This is the fixed outer tube of a welding arm's forearm; the wrist's drive turns inside it. Distances are from the elbow axis, angles from the top, anticlockwise as seen from the front.

- Rear: a gear case with its face at 55 mm, a 105 mm bore, eight M5 threads on a 125 mm circle (first at 22.5°) and a 6 mm dowel on 124 mm at 45°.
- Front: two ball bearings 80 x 100 x 10 fill 354 to 374 mm. They don't locate the drive and must slide.
- A collar closes the front. Its bore is 113 mm from 354 to 374, and 115.2 mm back to 322. Three M4 screws hold it at 335 mm (60°, 180°, 300°), and a 3 mm dowel on 106.5 mm, at 90°, clocks it.
- Parts up to 86 mm across turn inside.
- A collision may push with 1,200 N sideways at 525 mm.
- Yearly need: 25.

Round neighbours at both ends make this a turned part, cut from thick aluminium tube. Both bearing seat and rear spigot then share one axis.

The body is 115 mm outside and 95 inside, which clears the turning parts by 4.5 mm. At the root of the flange the collision gives 1,200 x 458 = 550 N m, and 550,000 / 79,800 mm³ = 7 MPa. The 10 mm wall is there for stiffness and for the collar's M4 threads.

The rear flange is 136 x 12 mm, with a 5 mm spigot. Its worst screw is pulled with 4 x 564 / (8 x 0.125) = 2.3 kN, within reach of an M5.

At the front the bore opens to 100 mm for 21 mm, a sliding fit with 1 mm to spare behind the bearings. Outside, a spigot of 112.95 mm centres the collar and still leaves a 6.5 mm wall.

The model, in FreeCAD:

```python
"""Forearm. z runs forward from the elbow axis, and x points to the top."""

import math
import FreeCAD as App
import Part
from FreeCAD import Vector

CLEAR = {5: 5.5}
WIDE_FIT = 0.1
WIDE_PILOT = 0.05
DOWEL = {3: 8, 6: 12}  # ISO 2338: diameter, length
DOWEL_ROOM, REAM_STOCK = 0.3, 0.2
LEAD_IN = 0.5
FLOAT = 1  # room for a bearing that doesn't locate its shaft


def ring(pcd, count, start=0):
    turns = [math.radians(start + 360 * k / count) for k in range(count)]
    return [(pcd / 2 * math.cos(a), pcd / 2 * math.sin(a)) for a in turns]


face = 55
od, bore = 115, 95
flange, flange_t = 136, 12
pilot = 105
end = 374
spigot_l = 22
bolts = ring(125, 8, 22.5)
pin = ring(124, 1, 45)
collar_pin = ring(106.5, 1, 90)
screw, screw_at, screw_angles = 4, 335, (60, 180, 300)
seat, bearing_width = 100, 10  # H7: the roll bearings slide in it
JOURNAL = end - 2 * bearing_width


def half_section(*corners, edge=LEAD_IN):
    """Half section through (diameter, z) corners, with a lead-in chamfer on each square outside corner."""
    points = [Vector(d / 2, 0, z) for d, z in corners]
    sense = sum(p.cross(q).y for p, q in zip(points, points[1:] + points[:1]))
    line = []
    for before, here, after in zip(points[-1:] + points, points, points[1:] + points[:1]):
        a, b = here - before, after - here
        shortest = min(a.Length, b.Length)
        if shortest >= 1.2 and a.cross(b).y * sense > 0:
            size = edge if shortest >= 4 * edge else 0.3
            line += [here - a * (size / a.Length), here + b * (size / b.Length)]
        else:
            line.append(here)
    return Part.Face(Part.makePolygon(line + line[:1]))


def rounds(points, d, start, end):
    return [Part.makeCylinder(d / 2, abs(end - start), Vector(x, y, min(start, end))) for x, y in points]


def reamed(points, size, z, way):
    """Blind holes for half of each dowel, from the face at z into the side that way names."""
    depth = DOWEL[size] / 2 + DOWEL_ROOM
    return (rounds(points, size, z - way / 2, z + way * depth)
            + rounds(points, size - REAM_STOCK, z, z + way * (depth + 1)))


def collar_screws():
    """Radial threads through the wall."""
    holes = []
    for angle in screw_angles:
        out = Vector(math.cos(math.radians(angle)), math.sin(math.radians(angle)), 0)
        base = out * (bore / 2 - 1) + Vector(0, 0, screw_at)
        holes.append(Part.makeCylinder(screw / 2, (od - bore) / 2 + 2, base, out))
    return holes


root, spigot = end - spigot_l, 113 - WIDE_PILOT
section = half_section(
    (pilot - WIDE_FIT, face - 5), (pilot - WIDE_FIT, face), (flange, face), (flange, face + flange_t), (od, face + flange_t),
    (od, root), (spigot, root), (spigot, end), (seat, end), (seat, JOURNAL - FLOAT), (bore, JOURNAL - FLOAT), (bore, face - 5))
tube = section.revolve(Vector(0, 0, 0), Vector(0, 0, 1), 360)

holes = rounds(bolts, CLEAR[5], face, face + flange_t)
holes += reamed(pin, 6, face, 1)
holes += reamed(collar_pin, 3, end, -1)
holes += collar_screws()
for hole in holes:
    tube = tube.cut(hole)

result = tube
Part.show(result)
```
